The base carries a 25 kg bench vacuum pump on four bought rubber feet, each 20 mm across, 10 mm high, held by an M4 screw and rated at 9 kg, and must keep it standing on a 10° slope; the centre of gravity lies about 110 mm above the bench and 35 mm behind the front face of the pump's housing, the datum. The housing's flat underside lies 24 mm above the bench, with M6 threads 28 mm either side of the centre line, 9 and 42 mm behind the datum; cooling air enters it between them, within 17 mm of the centre line. As far as 220 mm behind the datum nothing else on the pump hangs lower than 24 mm above the bench, and 4,000 bases are needed a year.

The job is a wide, low stand that lets air in under the housing. At 4,000 a year a die pays, so it is a die-cast aluminium tray, 150 × 260 mm, open below, with 3.5 mm walls and ribs and 3° of draft.

The tray is centred 35 mm behind the datum, under the centre of gravity, so each foot carries 25 × 9.81 / 4 = 61 N against its 88 N. The feet stand 53 mm either side of the centre: 53 / 110 gives about 26° before it tips sideways.

The tray's top lies 18 mm above the bench. Two rails rise 6 mm above it to the housing and leave a gap of that height for the air. They are 20 mm wide, so their inner edges stay 18 mm from the centre line, clear of the air openings. They are cored from below to keep the walls even, and the M6 screws enter from underneath.

The model, in build123d:

```python
"""Base. x runs across from the centre line, y back from the datum; z = 0 is the tray's lower edge, 3 mm above the bench."""

from collections import namedtuple
from math import radians, tan
from build123d import *

Holes = namedtuple("Holes", "kind d depth points level out pitch", defaults=("+Z", 0))
Groove = namedtuple("Groove", "width depth start end level out", defaults=("+Z",))
Band = namedtuple("Band", "corners level out")  # an O-ring's groove round clockwise (x, y, radius) corners
WAYS = {"+X": (1, 0, 0), "-X": (-1, 0, 0), "+Y": (0, 1, 0), "-Y": (0, -1, 0), "+Z": (0, 0, 1), "-Z": (0, 0, -1)}
COARSE = {4: 0.7, 5: 0.8, 6: 1, 8: 1.25}
UP, DOWN = (Align.CENTER, Align.CENTER, Align.MIN), (Align.CENTER, Align.CENTER, Align.MAX)
CUT = Mode.SUBTRACT
RING_W = 2.5
RING_DEPTH = 1.5
SEAT_LEAD = 0.8
SEAT_ANGLE = 30
SHAFT_HEIGHT = 105
DRAFT = 0.6
HOUSING_BOTTOM = -81
RAIL_X = 28
BASE_SCREWS = [(x, y) for x in (-RAIL_X, RAIL_X) for y in (9, 42)]
BASE_W, BASE_L, BASE_Y, BASE_Z, BASE_EDGE, BASE_H, BASE_WALL = 150, 260, 35, 3, 10, 15, 3.5
RAIL_TOP = SHAFT_HEIGHT + HOUSING_BOTTOM - BASE_Z
FEET = [(x, BASE_Y + y) for x in (-53, 53) for y in (-114, 114)]
FOOT_H = 10
BASE_CUTS = [Holes("drill", 6.6, 12, BASE_SCREWS, RAIL_TOP), Holes("tap", 4, 8.5, FEET, BASE_H - 1)]


def spot(point, level, out):
    """A point of a face, in space."""
    k = "XYZ".index(out[1])
    return Vector(*point[:k], level, *point[k:])


def pilot(h):
    """Diameter and depth of the hole that is drilled first."""
    pitch = h.pitch or COARSE.get(h.d, 0)
    return {"tap": (round(h.d - pitch, 2), h.depth + 2 * pitch), "ream": (h.d - 0.2, h.depth + 1)}.get(h.kind, (h.d, h.depth))


def machine(cuts):
    """Cuts holes and grooves into the part that is being built."""
    for c in cuts:
        if isinstance(c, Band):
            add(Pos(0, 0, c.level) * swept(c.corners, Face.make_rect(2 * RING_DEPTH, RING_W)), mode=CUT)
            continue
        if isinstance(c, Groove):
            a, b = Vector(c.start), Vector(c.end)
            with BuildSketch(Plane.XY.offset(c.level)) as slot:
                SlotCenterPoint((a + b) / 2, b, c.width)
            extrude(slot.sketch, -c.depth * WAYS[c.out][2], mode=CUT)
            continue
        with Locations(*[Plane(spot(p, c.level, c.out), z_dir=WAYS[c.out]) for p in c.points]):
            if c.kind == "ring":
                add(Pos(0, 0, -c.depth) * ring(c.d - 2 * RING_W, c.d, c.depth), mode=CUT)
            else:
                for d, depth in {(c.d, c.depth), pilot(c)}:
                    Cylinder(d / 2, depth, align=DOWN, mode=CUT)
            if c.kind == "seat":
                Cone(c.d / 2, c.d / 2 + SEAT_LEAD * tan(radians(SEAT_ANGLE)), SEAT_LEAD, align=DOWN, mode=CUT)


def rounded(w, h, r, *places):
    with BuildSketch() as s, Locations(*places or [(0, 0)]):
        RectangleRounded(w, h, r)
    return s.sketch


def discs(d, *places):
    with BuildSketch() as s, Locations(*places or [(0, 0)]):
        Circle(d / 2)
    return s.sketch


def cornered(corners):
    """A face within clockwise (x, y, radius) corners."""
    with BuildSketch() as s:
        Polygon(*[c[:2] for c in corners[::-1]], align=None)
        for x, y, r in corners:
            fillet(s.vertices().sort_by_distance((x, y, 0))[0], r)
    return s.sketch


def swept(corners, section):
    """A section led once round an outline."""
    path = cornered(corners).wire()
    with BuildPart() as p:
        sweep(Plane(path @ 0, (0, 0, 1), path % 0) * section, path)
    return p.part


def drafted(outline, z0, z1, angle=DRAFT, edge=0, plane=Plane.XY):
    """Each face of an outline drawn from z0 to z1, narrowing by the draft angle, its far edge rounded."""
    solids, axis = [], Axis(plane.origin, plane.z_dir * (z1 - z0))
    for face in outline.faces():
        with BuildPart() as p:
            extrude(plane.offset(z0) * face, abs(z1 - z0), dir=axis.direction)
            draft(p.faces().sort_by(axis)[1:-1], Plane(plane.offset(z0).origin, z_dir=axis.direction), angle)
            if edge:
                fillet(p.faces().sort_by(axis)[-1].edges(), edge)
        solids += p.solids()
    return solids


def ring(bore, outside, length):
    with BuildPart() as p:
        Cylinder(outside / 2, length, align=UP)
        Hole(bore / 2)
    return p.part


def base_casting(stock=0):
    with BuildPart() as p:
        for inset, mode in ((0, Mode.ADD), (BASE_WALL, CUT)):
            with BuildPart(mode=mode) as tray:
                add(drafted(rounded(BASE_W - 2 * inset, BASE_L - 2 * inset, 20 - inset, (0, BASE_Y)), 0, BASE_H - inset, 3))
                chamfer(tray.faces().sort_by(Axis.Z)[-1].edges(), BASE_H - BASE_EDGE - inset / 2)
        add(drafted(rounded(BASE_W - 5, 3.5, 1, *[(0, BASE_Y + y) for y in (-85, -45, 45, 85)]), BASE_H - 3, 2, 3))  # ribs
        add(drafted(rounded(3.5, BASE_L - 5, 1, (-40, BASE_Y), (0, BASE_Y), (40, BASE_Y)), BASE_H - 3, 1, 3))
        add(drafted(rounded(20, 96, 4, (-RAIL_X, 48), (RAIL_X, 48)), BASE_H - 1, RAIL_TOP + stock, 3))
        for length, y in ((20, 25.5), (29, 63), (9, 88)):
            add(drafted(rounded(13, length, 3, (-RAIL_X, y), (RAIL_X, y)), BASE_H - BASE_WALL, RAIL_TOP - BASE_WALL, 4), mode=CUT)
        add(drafted(discs(20, *FEET), BASE_H - 1, FOOT_H - BASE_Z, 4))
        add(drafted(discs(11, *FEET), BASE_H, BASE_H - 1, 10), mode=CUT)
    return p.part


with BuildPart() as p:
    add(base_casting())
    machine(BASE_CUTS)

result = p.part
```
